We need a foot for each post of a welded steel frame from which a picking robot hangs. The post is a square tube of 120 mm with a 4 mm wall. It stands upright on the middle of your part, and is welded to it all round. Below is a concrete floor, which may be hollow by a millimetre or so under the foot. Beside two of the posts a conveyor stands on a round foot of 58 mm, which your part must clear. Its middle is 135 mm from one of the post's centre lines and 70 mm from the other.

Four M16 anchors hold each foot down. Their washers are 30 mm across and must clear the post and its weld. Each anchor is tightened to about 25 kN. Beside that the working loads are small: about 1 kN of weight on each post, and some 150 N of sideways shaking on the whole frame. The room is dry. We build 400 feet a year.

The anchors load this part more than the robot does. On a hollow floor, two anchors on one side bend the plate about the post's face.

I put the four 18 mm holes at 82 mm from both centre lines. Each is then 22 mm outside the line of the post's face and 31 mm from the post's corner, so a 30 mm washer leaves 31 - 15 = 16 mm for the weld. A plate of 210 mm square keeps 23 mm from hole centre to edge. As drawn it clears the conveyor's foot by only 135 - 29 - 105 = 1 mm. A welded frame can be 2 or 3 mm out between its posts, so the two may clash, and this need isn't safely met. The plate must shrink to 200 mm square, with its holes at 77 mm from the centre lines. That clears the foot by 6 mm, keeps the 23 mm to the edge and leaves 24 - 15 = 9 mm for the weld. The anchors then pull closer to the post, so the stresses below fall.

The bending is 2 x 25,000 x 22 = 1.1 million Nmm. At 20 mm thick the section is 210 x 20²/6 = 14,000 mm³, so the stress is 79 MPa. Across a corner it is higher: one anchor pulls 31 mm outside the post's corner, where the plate is 127 mm wide on the slant. That gives 25,000 x 31 / (127 x 20²/6) = 92 MPa. A 12 mm plate would see 254 MPa there, over the yield of S235.

S235 welds readily to the post, and laser cutting makes outline and holes in one go. The corners are rounded to 15 mm. A 20 mm hole in the middle opens into the tube.

The part in FreeCAD (millimetres):

```python
"""Foot plate."""

import FreeCAD as App
import Part
from FreeCAD import Vector


def corners(x, y):
    return [(-x, -y), (x, -y), (x, y), (-x, y)]


FOOT, FOOT_T, ANCHORS = 210, 20, corners(82, 82)


def holes(points, d, depth):
    return [Part.makeCylinder(d / 2, depth, Vector(x, y, 0)) for x, y in points]


def rounded(points, r, t):
    outline = Part.makePolygon([Vector(x, y, 0) for x, y in points + points[:1]])
    block = Part.Face(outline).extrude(Vector(0, 0, t))
    upright = [e for e in block.Edges if e.BoundBox.ZLength > t / 2]
    return block.makeFillet(r, upright)


def flat_piece(plate, t, *bores):
    """A plate on z = 0, with (points, diameter) for each set of holes."""
    for points, d in bores:
        plate = plate.cut(holes(points, d, t))
    return plate


result = flat_piece(rounded(corners(FOOT / 2, FOOT / 2), 15, FOOT_T), FOOT_T, (ANCHORS, 18), ([(0, 0)], 20))
Part.show(result)
```
